When a child forces a toy robot's arm, a clutch in the shoulder must click round in 30° steps, then hold again. This part is its sliding half. Zero is the face of the acetal crank, 15 mm across, on which twelve V teeth stand 0.85 mm high between radii of 4.8 and 7.2 mm; one is in line with the crank's lever. The arm's shaft is 8 mm thick with two flats 6.2 mm apart, parallel to that lever when the arm hangs. A spring round the shaft, 11 mm outside, 13 mm long when free and with a rate of 7.2 N/mm, stands on a collar 15.3 mm from zero. It should press with about 14 N. The clutch must hold 0.05 N m and click over below 0.15 N m. It runs dry. We need 200,000 a year.

A push of 14.4 N at 7.2 N/mm means squeezing the spring by 2 mm, to 11 mm. With its far end at 15.3 mm, the ring's plain face must therefore lie at 4.3 mm, and that sets its thickness.

The ring has twelve teeth like the crank, turned by half a pitch so that they drop into its gaps when the arm hangs. They stand only 0.55 mm high, on a face 0.9 mm from zero that just clears the crank's tips. Their flanks are flatter than the crank's, so the crank's tips slide on them, and the ring's flanks alone set the torque. At the mean radius of 6 mm a flank rises 0.55 mm over 1.14 mm, which is 26°. With friction of 0.2 the clutch holds at least 14.4 x 0.006 x tan(26° + 11°) = 0.065 N m. At the tips the spring is 0.5 mm shorter and presses with about 18 N, so it takes 18 x 0.006 x tan(37°) = 0.081 N m to click over, before friction between ring and shaft. At 0.2 on the flats, whose edges bear 2.5 mm from the axis, that friction raises the figure to 0.081 / (1 - 0.2 x 6 / 2.5 x tan(37°)) = 0.13 N m. That is close to the limit, so the click is to be tested. Teeth as high as the crank's would have flanks at 36° and 20 N at the tips. They would take 0.13 N m before the friction on the flats and 0.13 / (1 - 0.2 x 6 / 2.5 x tan(47°)) = 0.27 N m with it, which misses the upper limit by 0.12 N m.

The bore is 8.2 mm with flats 6.4 mm apart. It turns with the shaft but can slide along it as the teeth climb, against the friction on the flats.

I mould it in PA6, since nylon on acetal wears less than acetal on itself. All teeth are on one face and the other is plain, so the tool opens straight.

The part in build123d (millimetres):

```python
"""Clutch ring. Its axis is x. The crank's face, the brief's zero, lies at x = 15.2, and the crank's lever points to +y."""

import math
from itertools import accumulate
from build123d import *

RIB_DRAFT = 0.6
PLAY = 0.2  # on the diameter of a moulded pivot
SHAFT_D = 8
SHAFT_FLATS = 6.2
CLUTCH_D, CLUTCH_TEETH, CLUTCH_TOOTH, CLUTCH_X = 15, 12, 0.6, 15.2
CRANK_TOOTH = 0.85  # height of the crank's teeth, whose tips slide on the ring's flatter flanks
CLUTCH_RING_END = 19.5


def along_x(u, v, h):
    return Vector(h, u, v)


def tan(degrees):
    return math.tan(math.radians(degrees))


def box(u0, u1, v0, v1, r=0):
    return [(u0, v0, r), (u1, v0, r), (u1, v1, r), (u0, v1, r)]


def lofted(wires, ruled=False):
    """A loft whose flat faces are true planes."""
    faces = Solid.make_loft(wires, ruled).faces()
    return Solid(Shell([Face(f.outer_wire()) if f.geom_type != GeomType.PLANE and f.is_planar else f for f in faces]))


def contour(frame, points, h, inset=0, smooth=False):
    """The closed outline through points (u, v, corner radius), drawn in by inset."""
    spots = [Vector(p[0], p[1]) for p in points]
    ring = list(zip(spots[-1:] + spots[:-1], spots, spots[1:] + spots[:1]))
    turn = math.copysign(1, sum(p.cross(b).Z for _, p, b in ring))
    corners = []
    for (a, p, b), given in zip(ring, points):
        into, out = (p - a).normalized(), (b - p).normalized()
        mitre = Vector(-into.Y - out.Y, into.X + out.X) * (turn / (1 + into.dot(out)))
        p, bend = p + (mitre.normalized() if smooth else mitre) * inset, math.acos(max(-1, min(1, into.dot(out))))
        if len(given) > 2 and given[2]:
            r = max(given[2] - inset * math.copysign(1, into.cross(out).Z) * turn, 0.3)
            leg, sag = r * math.tan(bend / 2), r / math.cos(bend / 2) - r
            corners.append([p - into * leg, p + (out - into).normalized() * sag, p + out * leg])
        else:
            corners.append([p])
    corners = [[frame(q.X, q.Y, h) for q in corner] for corner in corners]
    if smooth:
        steps, spots, cut = [0, *accumulate((b - p).length for _, p, b in ring)], [c[0] for c in corners * 2], len(ring) // 2
        way = lambda k: (spots[k + 1] - spots[k - 1]).normalized()
        return Wire([Edge.make_spline(spots[a:b + 1], [way(a), way(b)], parameters=steps[a:b + 1], scale=False) for a, b in ((0, cut), (cut, len(ring)))])
    edges = []
    for corner, following in zip(corners, corners[1:] + corners[:1]):
        edges += [Edge.make_three_point_arc(*corner)] if len(corner) > 1 else []
        edges.append(Edge.make_line(corner[-1], following[0]))
    return Wire(edges)


def pad(frame, points, profile, smooth=False, ruled=True):
    """An outline raised through the steps (h, inset) of a profile."""
    return lofted([contour(frame, points, h, inset, smooth) for h, inset in profile], ruled)


def prism(frame, points, root, tip, grow=0, draft=RIB_DRAFT, smooth=False):
    """An outline that has its size at the root and narrows toward the tip."""
    return pad(frame, points, [(root, -grow), (tip, abs(tip - root) * tan(draft) - grow)], smooth)


def turned(frame, at, profile):
    """A round feature about the frame's height through at, from its steps (h, diameter)."""
    origin, axis = frame(*at, 0), frame(*at, 1) - frame(*at, 0)
    out = Plane(origin, z_dir=axis).x_dir.rotate(Axis((0, 0, 0), axis), 35)
    points = [(profile[0][0], 0), *(step for step in profile if step[1]), (profile[-1][0], 0)]
    section = Face(Wire.make_polygon([origin + axis * h + out * (d / 2) for h, d in points]))
    return Solid.revolve(section, 360, Axis(origin, axis))


def post(frame, at, root, tip, d, draft=RIB_DRAFT):
    """A boss or core pin of diameter d at its tip."""
    return turned(frame, at, [(root, d + 2 * abs(tip - root) * tan(draft)), (tip, d)])


def common(a, b):
    """What two shapes share."""
    solids = [solid for part in a.intersect(b) for solid in part.solids()]
    return solids[0] if len(solids) == 1 else Compound(solids)


def keyed(d, flats, x0, x1, at=(0, 0)):
    """A round length along x with two flats."""
    return common(post(along_x, at, x0, x1, d, 0), prism(along_x, box(at[0] - d, at[0] + d, at[1] - flats / 2, at[1] + flats / 2), min(x0, x1) - 1, max(x0, x1) + 1, draft=0))


def clutch_teeth(root, way, turn):
    """A ring of V teeth standing on the face at x = root."""
    sections = [[along_x(r, r * tan(a), root + way * h) for a, h in ((-13.2, -0.05), (13.2, -0.05), (1.6, CLUTCH_TOOTH - 0.05), (-1.6, CLUTCH_TOOTH - 0.05))] for r in (4.8, CLUTCH_D / 2 - 0.3)]
    tooth = lofted([Wire.make_polygon(s) for s in sections], ruled=True)
    return [tooth.rotate(Axis.X, 360 * (k + turn) / CLUTCH_TEETH) for k in range(CLUTCH_TEETH)]


face = CLUTCH_X + CRANK_TOOTH + 0.05  # just clears the crank's tips
with BuildPart() as ring:
    add([post(along_x, (0, 0), face, CLUTCH_RING_END, CLUTCH_D), *clutch_teeth(face, -1, 0.5)])
    add(keyed(SHAFT_D + PLAY, SHAFT_FLATS + PLAY, face - 2, CLUTCH_RING_END + 1), mode=Mode.SUBTRACT)

result = ring.part
```
